This part is the left flank of the engine guard. It keeps branches off the cylinder heads and lets their heat out.

Datum: machine's middle, end tube's outer face and top; x left, y inward, z up, in mm. The outer face runs in plan from A (150, 1) through B (273, 218) to C (243, 493). Neighbours lie behind it, with M6 threads at these distances along it and heights:

- End face: A + 19, z 23.
- Top rim, underside at z 308.5: A + 77, z 285; A + 186, z 294; B + 138, z 294.
- Engine cover: A + 185, z 172; B + 180, z 201.
- Console: B + 259, z 245.

The engine cover's surface meets it through (y, z) = (39, 3), (39, 74), (101, 129), (438, 188); stay just clear. The end face leans back above z 223; beside it the top rim slopes from A + 3, z 226, to A + 78, z 310. The engine moves up and down inside and comes within about 22 mm of the outer face. 200 a year.

The engine passes close by, so the sheet must stay flat and have nothing on its inside. I make it from 1.52 mm DC01, laser-cut, with a single bend of about 36 degrees at B. That bend and the seven screws round the edges hold it stiff. All seven go through plain 6.6 mm holes from outside, as the neighbours carry the threads.

The lower edge follows the cover's steps with a gap of up to 3 mm, so painted edges don't rub. The upper edge stops at z = 308, just under the rim. At the front, the edge leans back above z = 223 along the rim's slope, and reaches A + 78 at the top.

Heat leaves beside the cylinder heads, so only the front panel is perforated, with 10 mm hexagons at 12.5 mm pitch; within that field 64% is open. The rear panel stays closed, which keeps strength round the bend and the console's screw. The finish is black paint.

The model, in build123d:

```python
"""Left cheek. The solid's origin is the brief's datum, but x runs to the right here, so the piece lies at negative x.
The constants count y from the machine's middle and z from the ground; SILL is the datum's place among them."""

import math
from functools import cache
from build123d import *
from build123d.topology import SkipClean

X = Vector(1, 0, 0)
Z = Vector(0, 0, 1)
SKIN = 1.52
PLATE = 4.76
TUBE = 38.1
CLEAR = {3: 3.2, 4: 4.5, 5: 5.5, 6: 6.6, 8: 9, 10: 11, 12: 13}  # ISO 273
END_Y = 688
UPPER_Z = 387
SILL_Z = UPPER_Z + TUBE / 2
TOP_Z = 716
HOOD_Z = 594
COVER_LINE = [(-649, SILL_Z + 2 * SKIN), (-649, 480), (-587, 535), (-250, HOOD_Z)]
GUARD_PLAN = [(150, -687), (273, -470), (243, -195), (140, -75), (140, 68)]
GUARD_KNEE = 629
GUARD_RAKE = 78
COARSE = (12.5, 10)


def polar(r, degrees, about=(0, 0)):
    return about[0] + r * math.cos(math.radians(degrees)), about[1] + r * math.sin(math.radians(degrees))


def spans(wheels):
    """The straight runs of a band round wheels (x, y, r), anticlockwise; r is negative where the band's back lies on the wheel."""
    runs = []
    for a, b in zip(wheels, wheels[1:] + wheels[:1]):
        out = math.degrees(math.atan2(b[1] - a[1], b[0] - a[0]) - math.acos((a[2] - b[2]) / math.dist(a[:2], b[:2])))
        runs.append((polar(a[2], out, a), polar(b[2], out, b), out))
    return runs


def hull(wheels, grow=0, plane=Plane.XY):
    wheels = [(x, y, r + grow) for x, y, r in wheels]
    runs = spans(wheels)
    with BuildSketch(plane) as sketch:
        with BuildLine():
            for (start, end, out), (onward, _, turned), wheel in zip(runs, runs[1:] + runs[:1], wheels[1:] + wheels[:1]):
                Line(start, end)
                ThreePointArc(end, polar(wheel[2], out + (turned - out) % 360 / 2, wheel), onward)
        make_face()
    return sketch.sketch


def sides_of(loop):
    return list(zip(loop, loop[1:] + loop[:1]))


def normal_of(loop):
    return sum((a.cross(b) for a, b in sides_of(loop)), Vector()).normalized()


def within(x, y, corners, margin=0):
    """Whether a point lies in a polygon, and that far from its sides."""
    inside = False
    for (ax, ay), (bx, by) in sides_of(corners):
        inside ^= (ay > y) != (by > y) and x < ax + (y - ay) * (bx - ax) / (by - ay)
        f = min(1, max(0, ((x - ax) * (bx - ax) + (y - ay) * (by - ay)) / ((bx - ax) ** 2 + (by - ay) ** 2)))
        if math.hypot(ax + f * (bx - ax) - x, ay + f * (by - ay) - y) < margin:
            return False
    return inside


def perforation(loop, field, size):
    """Hexagons in staggered rows over a field of one panel, clear of the panel's edges and bends. The rows are level, or run as size says."""
    (pitch, flats, *way), normal = size, normal_of(loop)
    row = way[0] if way else X if abs(normal.X) < 0.01 else Z.cross(normal)
    plane = Plane(loop[0], x_dir=row, z_dir=-normal if way and normal.cross(row).Z < 0 else normal)
    edge, area = ([tuple(plane.to_local_coords(Vector(p)))[:2] for p in points] for points in (loop, field))
    (x0, y0), rise = area[0], pitch * math.sqrt(3) / 2
    reach = round(max(math.dist(p, area[0]) for p in area) / rise) + 1
    centres = [(x0 + pitch * (i + j % 2 / 2 + 0.25), y0 + rise * (j + 0.5)) for j in range(-reach, reach) for i in range(-reach, reach)]
    cells = [[polar(flats / math.sqrt(3), 30 + 60 * k, c) for k in range(6)] for c in centres if within(*c, area) and within(*c, edge, flats / 2 + 6.5)]
    return [Wire.make_polygon([plane.origin + plane.x_dir * x + plane.y_dir * y for x, y in cell]) for cell in cells]


def shared_edge(parent, child):
    for a, b in sides_of(parent):
        u = (b - a).normalized()
        for c, d in sides_of(child):
            if max((p - a).cross(u).length for p in (c, d)) < 1e-3:
                low, high = sorted((p - a).dot(u) for p in (c, d))
                if min(high, (b - a).length) - max(low, 0) > 5:
                    return a, u, (0, (b - a).length), (low, high), (d - c).dot(u) > 0


def fold(t, out, panels, holes=(), vents=(), radius=None, datum=(0, 0, 0)):
    """Sheet metal feature. panels: the corners of each flat on the side that faces out (a fourth number rounds the corner);
    a panel that shares an edge with an earlier one is bent from it. holes: (point, diameter) or (point, width, end point).
    vents: (panel, field, perforation). The piece's origin is put at datum."""
    radius, datum = radius or t, Vector(datum)
    loops = [[Vector(*tuple(p)[:3]) - datum for p in panel] for panel in panels]
    if normal_of(loops[0]).dot(Vector(out)) < 0:
        loops[0].reverse()
    faces, bends = [], []
    for k, loop in enumerate(loops):
        if k:
            j, (a, u, own, other, backward) = next((j, edge) for j in range(k) if (edge := shared_edge(loops[j], loop)))
            if backward:
                loop.reverse()
        face = Face(Wire.make_polygon(loop))
        for p in (p for p in map(tuple, panels[k]) if len(p) > 3):
            face = face.fillet_2d(p[3], [face.vertices().sort_by_distance(Vector(p[:3]) - datum)[0]])
        faces.append(face)
        if k:
            n0, n1 = normal_of(loops[j]), normal_of(loop)
            angle = math.atan2(n0.cross(n1).dot(u), n0.dot(n1))
            r = radius + t * (angle > 0)
            setback, tangents = r * math.tan(abs(angle) / 2), []
            for i, inward, (low, high) in ((j, n0.cross(u), own), (k, u.cross(n1), other)):
                strip = [a + u * s + inward * w for s, w in ((low - 4, -1), (high + 4, -1), (high + 4, setback), (low - 4, setback))]
                faces[i] = faces[i].cut(Face(Wire.make_polygon(strip))).faces().sort_by(SortBy.AREA)[-1]
                tangents.append((i, a + inward * setback))
            bends.append((tangents, u, n0, angle, r, max(own[0], other[0]), min(own[1], other[1])))
    solids = []
    for tangents, u, n0, angle, r, low, high in bends:
        for i, origin in tangents:
            ends = [(Vector(v) - origin).dot(u) for v in faces[i].vertices() if (Vector(v) - origin).cross(u).length < 1e-3]
            low, high = max(low, min(ends)), min(high, max(ends))
        a, b = (tangents[0][1] + u * s for s in (low, high))
        root = Face(Wire.make_polygon([a, b, b - n0 * t, a - n0 * t]))
        solids.append(Solid.revolve(root, abs(math.degrees(angle)), Axis(a - n0 * math.copysign(r, angle), u * math.copysign(1, angle))))
    for k, (loop, face) in enumerate(zip(loops, faces)):
        plane = Plane(loop[0], z_dir=normal_of(loop))
        edge = [tuple(plane.to_local_coords(p))[:2] for p in loop]
        wires = [w for i, field, size in vents if i == k for w in perforation(loop, [Vector(p) - datum for p in field], size)]
        for point, d, *end in holes:
            x, y, depth = plane.to_local_coords(Vector(point) - datum)
            if abs(depth) < t + PLATE and within(x, y, edge):
                far = tuple(plane.to_local_coords(Vector(end[0]) - datum))[:2] if end else None
                wires.append((hull([(x, y, d / 2), (*far, d / 2)]).wire() if end else Wire.make_circle(d / 2).moved(Pos(x, y))).moved(plane.location))
        solids.append(Solid.extrude(Face(face.outer_wire(), wires), plane.z_dir * -t))
    with SkipClean():
        add(solids[0].fuse(*solids[1:], tol=1e-4) if bends else solids[0], clean=False)


def handed(part, side):
    """The left-hand twin of a right-hand piece."""
    if side > 0:
        return part
    with BuildPart() as twin:
        add(mirror(part, Plane.YZ, mode=Mode.PRIVATE), clean=False)
    return twin.part


SILL = (0, -END_Y, SILL_Z)  # datum of the covers and the guard
A, B, C, D, E = (Vector(*p) for p in GUARD_PLAN)


def outward(p, q):
    return (q - p).cross(Z).normalized()


def on_wall(p, q, s, z, inset=0):
    """A point on the guard's wall from p to q; a negative s counts back from q."""
    return (p if s >= 0 else q) + (q - p).normalized() * s + Z * z - outward(p, q) * inset


def height_on(line, y):
    (y0, z0), (y1, z1) = next(leg for leg in zip(line, line[1:]) if leg[0][0] < leg[1][0] and y <= leg[1][0])
    return z0 + (z1 - z0) * (y - y0) / (y1 - y0)


def crossing(p, q, y, z, inset=0):
    start = on_wall(p, q, 0, z, inset)
    return start + (q - p) * ((y - start.Y) / (q - p).Y)


def on_cover(point, lift=0):
    return Vector(point.X, point.Y, height_on(COVER_LINE, point.Y) + lift)


GUARD_SCREWS = {
    "front": [(on_wall(A, B, 19, 429), outward(A, B))],
    "rim": [(on_wall(A, B, 77, 691), outward(A, B)), (on_wall(A, B, 186, 700), outward(A, B)), (on_wall(B, C, 138, 700), outward(B, C))],
    "cover": [(on_wall(A, B, 185, 578), outward(A, B)), (on_wall(B, C, 180, 607), outward(B, C))],
    "console": [(on_wall(B, C, -18, 651), outward(B, C))],
    "lid": [(on_wall(C, D, 24, 698), outward(C, D)), (on_wall(C, D, -22, 698), outward(C, D))],
    "top": [(Vector(118, 14, TOP_Z), Z), (on_wall(C, D, 69, TOP_Z, 20), Z)],
}


def through(*kinds):
    return [(p, CLEAR[6]) for kind in kinds for p, _ in GUARD_SCREWS[kind]]


@cache
def make_right_cheek():
    top, (toe, knee, brow, rear) = TOP_Z - 2, COVER_LINE
    hem = [crossing(A, B, toe[0] - 3, toe[1] + 1), crossing(A, B, knee[0] - 3, knee[1] + 1), crossing(A, B, brow[0] - 1, brow[1] + 3), on_cover(B, 3)]
    front = [A + Z * (toe[1] + 1), *hem, B + Z * top, on_wall(A, B, GUARD_RAKE, top), A + Z * GUARD_KNEE]
    side = [hem[-1], crossing(B, C, rear[0], rear[1] + 3), C + Z * (rear[1] + 3), C + Z * top, B + Z * top]
    field = [on_wall(A, B, s, z) for s, z in ((84, 685), (238, 685), (238, 590), (135, 590), (40, 520), (38, 605))]
    with BuildPart() as part:
        fold(SKIN, outward(A, B), [front, side], through("front", "rim", "cover", "console"), [(0, field, COARSE)], datum=SILL)
    return part.part


@cache
def make_left_cheek():
    return handed(make_right_cheek(), -1)


result = make_left_cheek()
```
